A glass syringe hangs under a valve, and this cap joins the two. Laboratory staff fit and remove it by hand. Measure upward from the valve's port face.

The port is 1/4-28 UNF, threaded for 6.6, with a 5.5 hole on to a flat floor at 8. The glass tube is 9 across outside, with a 6.5 bore, and is fixed in the cap for good.

A PTFE liner carries the liquid, acids and bleach included, from glass to valve. Its stem is 3.2 across. Its upper end is flared to 4.6 × 0.5 and must be squeezed on the port's floor by our part. Its collar, 9 across and 1 thick, lies between the glass and our part.

A blocked line can reach 18 bar, and a jammed plunger can pull the glass with 60 N. Spills may wet the outside. Yearly need: 400.

The liner keeps reagent off the cap, but drips will reach its outside, so I turn it from 316 stainless.

The body is 10.9 across and 10 long, to be gripped by fingers. Its socket is 9.06 across, which leaves 0.03 all round for epoxy. It is 8 deep: 1 for the liner's collar and 7 for the glass. The joint then sees 60 / (π × 9 × 7) = 0.3 MPa.

Above the body, the thread runs from the port's face to 5 mm in. A plain nose, 5 across, goes on to 7.5, so that with the 0.5 flare it meets the floor at 8. The thread stops before the tap's incomplete turns, and the body stays 1.5 below the port's face. So the nose alone bottoms, and all the finger force goes into the seal.

The 3.2 hole through the nose fits the liner's stem. The hole is turned in the same chucking as nose and thread.

CAD program (build123d, mm):

```python
"""Syringe cap. z = 0 is the top of its body, 1.5 below the port's face; z points up.
Knurled on the body (the knurl isn't drawn), and screwed finger-tight into the standard port. The glass is pressed on the liner's collar while its epoxy (EPO-TEK 353ND) cures;
neither steel nor glue meets the liquid."""

from build123d import *

Z_VALVE = 112
PORT_FACE = 14
PORT_FLOOR = 6
PORT_D = 6.35
NOSE_D = 5
NOSE_LENGTH = 3
GLASS_D = 9
CAP_D = 10.9
CAP_LENGTH = 10
CAP_SOCKET = 7
LINER_D = 3.2
LINER_FLARE = (4.6, 0.5)
LINER_COLLAR = 1
Z_CAP = Z_VALVE - PORT_FACE - 1.5


def lathe_body(profile, mode=Mode.ADD):
    """Revolves corners (diameter, z) about z."""
    revolve(Face(Wire.make_polygon([(d / 2, 0, z) for d, z in profile])), Axis.Z, mode=mode)


PORT_SEAT, GLUE_PLAY = Z_VALVE - PORT_FLOOR - Z_CAP, 0.06
NOSE_TOP, GLASS_TOP = PORT_SEAT - LINER_FLARE[1], CAP_SOCKET - CAP_LENGTH
CAP_THREAD, CAP_FLOOR = (1.5, PORT_SEAT - NOSE_LENGTH), GLASS_TOP + LINER_COLLAR
CAP_PROFILE = [(GLASS_D + GLUE_PLAY, -CAP_LENGTH), (CAP_D, -CAP_LENGTH), (CAP_D, -0.3), (CAP_D - 0.6, 0), (NOSE_D, 0), (NOSE_D, CAP_THREAD[0]),
               (PORT_D, CAP_THREAD[0]), (PORT_D, CAP_THREAD[1] - 0.6), (NOSE_D, CAP_THREAD[1]), (NOSE_D, NOSE_TOP), (LINER_D, NOSE_TOP),
               (LINER_D, CAP_FLOOR), (GLASS_D + GLUE_PLAY, CAP_FLOOR)]

with BuildPart() as cap:
    lathe_body(CAP_PROFILE)

result = cap.part
```
